- Job: the bench length of overhead track for a hanging 40 kg inspection robot; 100 a year.
- Datum: on the running underside, midway across, 12.5 mm from mid-length toward +X.
- Load rollers, 32 mm across, run on top of a flange 16 mm thick, from 23 to 49 mm each side of the middle, with up to 730 N each.
- A sprung wheel, 40 mm wide, presses the underside with 1,130 N. Off the track it stands 3.2 mm too high and must be led down as the robot is run on.
- Side rollers run on flange edges 100 mm apart.
- Keep the space beside the web free up to 65 mm above the underside.
- Hangers grip from above with M8 nuts for 10 mm slots.
- An end stop sits on the flange at each end, held by M5 countersunk screws from below at 7 and 21 mm from the end, 36 mm to the far side.
- Stops, buffers and robot use 194 mm at each end; 160 mm of travel is needed within 650 mm overall.
- Damp, dusty interiors.

The section is constant and the robot needs it for the whole track, so I extrude it in 6063 and saw it to length; anodising suits the damp.

The length is 2 × 194 + 187 = 575 mm. It is an I-section 129 mm high. The web is a 30 mm box with 5 mm walls, which leaves 8 mm beside the rollers and is stiff in twist. Small voids lighten the flange next to the web, but from 26 mm outward it is solid, under nearly all of each roller and where the stop screws pass. The 70 mm crown holds the T-slot.

Each end gets a milled ramp in the underside, 3.5 mm deep over 40 mm, which takes in the wheel's 3.2 mm. It is 48 mm wide for the 40 mm wheel, so it misses the countersunk stop holes. At the very edge it leaves 1.5 mm of the 5 mm skin, where the wheel only begins to touch.

The model, in FreeCAD:

```python
"""Rail. The ramps at its ends press the sprung wheels down as the robot is run on.
The origin is on the underside, midway across, but 12.5 mm from mid-length toward +X; +Y is the far side"""

import math

import FreeCAD as App
import Part
from FreeCAD import Vector

BOTH = (-1, 1)
CLEAR = {3: 3.4, 4: 4.5, 5: 5.5, 6: 6.6, 8: 9}  # ISO 273, medium
SINK = 2.24  # ISO 10642 head, in diameters
FLANGE_W = 100
FLANGE_T = 16
RAIL_FROM, RAIL_TO, RAIL_H, WEB_W, CROWN_W, CROWN_T = -300, 275, 129, 30, 70, 20
RAIL_WALL, FLANGE_VOID, WEB_GROOVES, EDGE_GROOVE = 5, 11, (58, 90), 6.5
RAMP_L, RAMP_W, RAMP_RISE = 40, 48, 3.5  # in the underside at each end; a free wheel stands 3.2 high
STOP_Y = 36
STOP_SCREWS = (7, 21)


def sunk(shape, points, m, depth):
    """Clearance holes for ISO 10642 heads, up from the underside."""
    r = CLEAR[m] / 2
    lead_in = SINK * m / 2 - r
    for x, y in points:
        shape = shape.cut(Part.makeCylinder(r, depth, Vector(x, y, 0)))
        shape = shape.cut(Part.makeCone(r + lead_in, r, lead_in, Vector(x, y, 0)))
    return shape


def rounded(corners):
    """A face across the rail's end, from its right-angled corners as (y, z, radius)."""
    points = [Vector(RAIL_FROM, y, z) for y, z, r in corners]
    arcs = []
    for i, (y, z, r) in enumerate(corners):
        p = points[i]
        back = (points[i - 1] - p).normalize()
        ahead = (points[(i + 1) % len(points)] - p).normalize()
        middle = p + (back + ahead) * (r * (1 - math.sqrt(0.5)))
        arcs.append(Part.Arc(p + back * r, middle, p + ahead * r))
    edges = []
    for arc, following in zip(arcs, arcs[1:] + arcs[:1]):
        edges.append(arc.toShape())
        edges.append(Part.LineSegment(arc.EndPoint, following.StartPoint).toShape())
    return Part.Face(Part.Wire(edges))


def void(y, z, width, height, r):
    """A rounded rectangle centred on (y, z)."""
    a, b = width / 2, height / 2
    return rounded([(y - a, z - b, r), (y + a, z - b, r), (y + a, z + b, r), (y - a, z + b, r)])


def rail_section():
    """Across the rail and up from its underside. The T-slot takes M8 nuts of the 10 mm series."""
    w, web, crown, under = FLANGE_W / 2, WEB_W / 2, CROWN_W / 2, RAIL_H - CROWN_T
    half = [
        (w, 0, 1),
        (w, FLANGE_T, 1),
        (web, FLANGE_T, 2),
        (web, under, 2),
        (crown, under, 1),
        (crown, RAIL_H, 4),
    ]
    outline = rounded(half + [(-a, b, r) for a, b, r in half[::-1]])

    cuts = []
    grooves = [(i * web, z) for i in BOTH for z in WEB_GROOVES] + [(i * w, EDGE_GROOVE) for i in BOTH]
    for y, z in grooves:
        circle = Part.Circle(Vector(RAIL_FROM, y, z), Vector(1, 0, 0), 1.2)
        cuts.append(Part.Face(Part.Wire(circle.toShape())))

    # voids
    cuts.append(void(0, (under + RAIL_WALL) / 2, WEB_W - 2 * RAIL_WALL, under - RAIL_WALL, 2))
    for i in BOTH:
        cuts.append(void(i * (web + FLANGE_VOID / 2), FLANGE_T / 2, FLANGE_VOID, FLANGE_T - 2 * RAIL_WALL, 2))
        cuts.append(void(i * (crown + web - RAIL_WALL) / 2, under + CROWN_T / 2,
                         crown - web - RAIL_WALL, CROWN_T - 2 * RAIL_WALL, 2))

    # T-slot
    cuts.append(void(0, under + CROWN_T / 2, 20, CROWN_T - 2 * RAIL_WALL, 1))
    low, high = RAIL_H - CROWN_T / 2, RAIL_H + CROWN_T / 2
    mouth = [(-5, low), (5, low), (5, high), (-5, high), (-5, low)]
    cuts.append(Part.Face(Part.makePolygon([Vector(RAIL_FROM, y, z) for y, z in mouth])))

    return outline.cut(cuts).Faces[0]


RAIL_ENDS = [(RAIL_FROM, 1), (RAIL_TO, -1)]
RAIL_HOLES = [(end + way * x, STOP_Y) for end, way in RAIL_ENDS for x in STOP_SCREWS]

part = rail_section().extrude(Vector(RAIL_TO - RAIL_FROM, 0, 0))
part = sunk(part, RAIL_HOLES, 5, FLANGE_T)
for end, way in RAIL_ENDS:
    y = -RAMP_W / 2
    ramp = Part.makePolygon([
        Vector(end, y, 0),
        Vector(end + way * RAMP_L, y, 0),
        Vector(end, y, RAMP_RISE),
        Vector(end, y, 0),
    ])
    part = part.cut(Part.Face(ramp).extrude(Vector(0, RAMP_W, 0)))

result = part
Part.show(result)
```
